A cabinet door of 1.2 mm steel, 1,090 mm high, hangs on two hinges that would bend its thin rear strip. Give each hinge a backing inside the door that spreads the load.

Datum: the door's mid-height and the strip's free edge. The strip is flat for 30 mm from that edge; then a large bend begins. It ends 542 mm from mid-height. The hinge's two M4 x 12 screws lie 19.5 mm from the edge, 452 and 492 mm from mid-height. They pass a 6 mm hinge leaf and the skin before they reach this part, which is also glued to the strip along its whole length. An earth stud with its nut, 70 mm from mid-height, must stay free.

The door weighs 65 N, centred 210 mm from the hinge axis, and the hinges are 944 mm apart. That pulls the upper one with 14 N. Air is damp. With two doors per cabinet we need 1,600 a year.

A plain flat bar does the job, so this is 20 x 6 mm mild steel S235, sawn to length, drilled, tapped and zinc-plated against the damp. Nothing has to be bent or tooled.

The 6 mm thickness gives the screws their thread: 12 - 6 - 1.2 = 4.8 mm of each screw enters the bar, and none comes out behind. It also makes the bar stiff. Its section has 20 x 6³ / 12 = 360 mm⁴, against about 4 mm⁴ for the 30 mm strip of skin.

Centred on the screw line, 20 mm of width ends 0.5 mm before the bend, so the bar lies flat. It runs from 100 to 520 mm from mid-height. That spreads the hinge over 420 mm, keeps 30 mm from the earth stud's centre and stays inside the end of the strip. The two M4 holes are the only features. The glue matters most at the lower hinge, where the door pushes toward the hinge and the skin would otherwise lift off the bar.

The model, in OpenSCAD:

```openscad
// Hinge bar, drawn for the upper hinge; turned end for end, it serves the lower one.
// x = 0 is the face against the skin, y = 0 the screw line, 19.5 mm from the strip's free edge,
// and z = 0 the door's mid-height. CAP_Z, DOOR_Z, DOOR_MID, HINGE_Z and HINGE_HOLES are heights above the ground.

$fn = 96;

CAP_Z = 1177;
DOOR_Z = [85, CAP_Z - 2];
DOOR_MID = (DOOR_Z[0] + DOOR_Z[1]) / 2;
HINGE_SCREWS = [21, 20];
HINGE_Z = [DOOR_MID - 472, DOOR_MID + 472];
BAR_W = 20;
BAR_T = 6;
BAR_SPAN = [100, 520];  // spreads a hinge's load along the door
HINGE_HOLES = [for (z = HINGE_Z, s = [-1, 1]) z + s * HINGE_SCREWS[1]];
eps = 0.01;

difference() {
    translate([0, -BAR_W / 2, BAR_SPAN[0]])
        cube([BAR_T, BAR_W, BAR_SPAN[1] - BAR_SPAN[0]]);

    for (i = [2, 3])
        translate([-eps, 0, HINGE_HOLES[i] - DOOR_MID])
            rotate([0, 90, 0])
                cylinder(d = 4, h = BAR_T + 2 * eps);
}
```
